The user holds this handle and draws an abrasive tip over the face, with suction through the middle. 20,000 a year.

At the front it takes screw-on tips. Their mouth is a 118 degree cone, 12.8 mm across, leading to an M11 x 1 thread tapped 6.5 mm deep in a hole 8.2 mm deep. An 11 mm cotton pad, 4 mm thick, lies at the bottom and should be pressed lightly. A 9 x 2 mm O-ring must seal wand to tip when finger-tight. With the widest tip, 75 kPa over a 15 mm mouth pulls with 13 N.

At the back it takes a hose of 4 mm bore, 7 mm outside. Between uses it stands in a 4 mm plate, 86 mm above the table: a 10.6 mm hole under a seat 13.3 mm wide and 2 mm deep. A 7.5 mm slot from the hole to the plate's edge lets the hose out. It has to lift straight out. Hands may be damp or oily.

A light handle with a through bore suggests thick-walled aluminium tube, turned and polished. The 3 mm bore passes the air and leaves thick walls.

The grip is about 13 mm across and narrows to a 10.6 mm waist, where fingers settle and don't slide. Below it a 12.6 mm shoulder drops into the plate's seat, and a 10 mm tail, 34 mm long, keeps the wand upright.

The nose is 6 mm long. Its first 2 mm are a 9.2 mm seat that stretches the O-ring slightly, so it stays on when tips are changed. The rest is M11 x 1 thread, about three turns, ample for 13 N. With the ring squeezed by 20 percent between cone and shoulder, the nose reaches 4.9 mm into the tip. That is short of the tapped 6.5 mm, so the thread never bottoms first, and it leaves 3.3 mm for the 4 mm pad.

The hose barb is 5.4 mm, a 35 percent stretch; that size keeps walls of 0.7 mm or more round the 3 mm bore.

CAD program (CadQuery, mm):

```python
"""Wand."""

import cadquery as cq

BARB_L, BARB_D, BARB_NECK, BARB_TIP, AIRWAY = 9, 4.9, 4.3, 3.9, 2.5
WAND_D, WAND_H, WAIST_D, WAND_BORE = 13, 55.5, 10.2, 3
TAIL_D, TAIL_L = 10, 34  # from the shoulder, at z = 0, down to the barb
NOSE_THREAD = 11
NOSE_L = 6
RING_SEAT_D = 9.2
RING_CORD = 2


def outline(*corners):
    """A face through corners (x, y) or (x, y, fillet radius)."""
    points = [c[:2] for c in corners]
    face = cq.Sketch().polygon(points + points[:1])
    for x, y, radius in (c for c in corners if len(c) == 3):
        face = face.reset().vertices(cq.selectors.NearestToPointSelector((x, y, 0))).fillet(radius)
    return face.reset()


def turned(*corners):
    """A round body about z through corners (diameter, z) or (diameter, z, fillet radius)."""
    face = outline((0, corners[0][1]), *[(d / 2, *rest) for d, *rest in corners], (0, corners[-1][1]))
    return cq.Workplane("XZ").placeSketch(face).revolve(360, (0, 0, 0), (0, 1, 0))


def barb(root, way=1, more=0):
    """Corners of a hose barb from its root to its tip."""
    return [(d + more, root + way * z) for d, z in ((BARB_NECK, 0), (BARB_NECK, BARB_L - 4.5), (BARB_D, BARB_L - 4), (BARB_D, BARB_L - 3.5), (BARB_TIP, BARB_L))]


neck = WAND_H - NOSE_L
wand = turned(*barb(-TAIL_L, -1, WAND_BORE - AIRWAY)[::-1], (TAIL_D, -TAIL_L, 1.5), (TAIL_D, 0),  # tail and barb
              (WAND_D - 0.4, 0), (WAND_D + 0.4, 15, 150), (WAIST_D, 35, 35), (WAND_D + 0.2, neck - 4, 14), (WAND_D + 0.2, neck, 0.2),
              (NOSE_THREAD, neck), (NOSE_THREAD, WAND_H - 1), (NOSE_THREAD - 2, WAND_H))
ring_seat = (
    cq.Workplane("XY", origin=(0, 0, neck))
    .circle((NOSE_THREAD + 1) / 2)
    .circle(RING_SEAT_D / 2)
    .extrude(RING_CORD)
)
wand = wand.cut(ring_seat).faces("<Z").workplane().hole(WAND_BORE)

result = wand
```
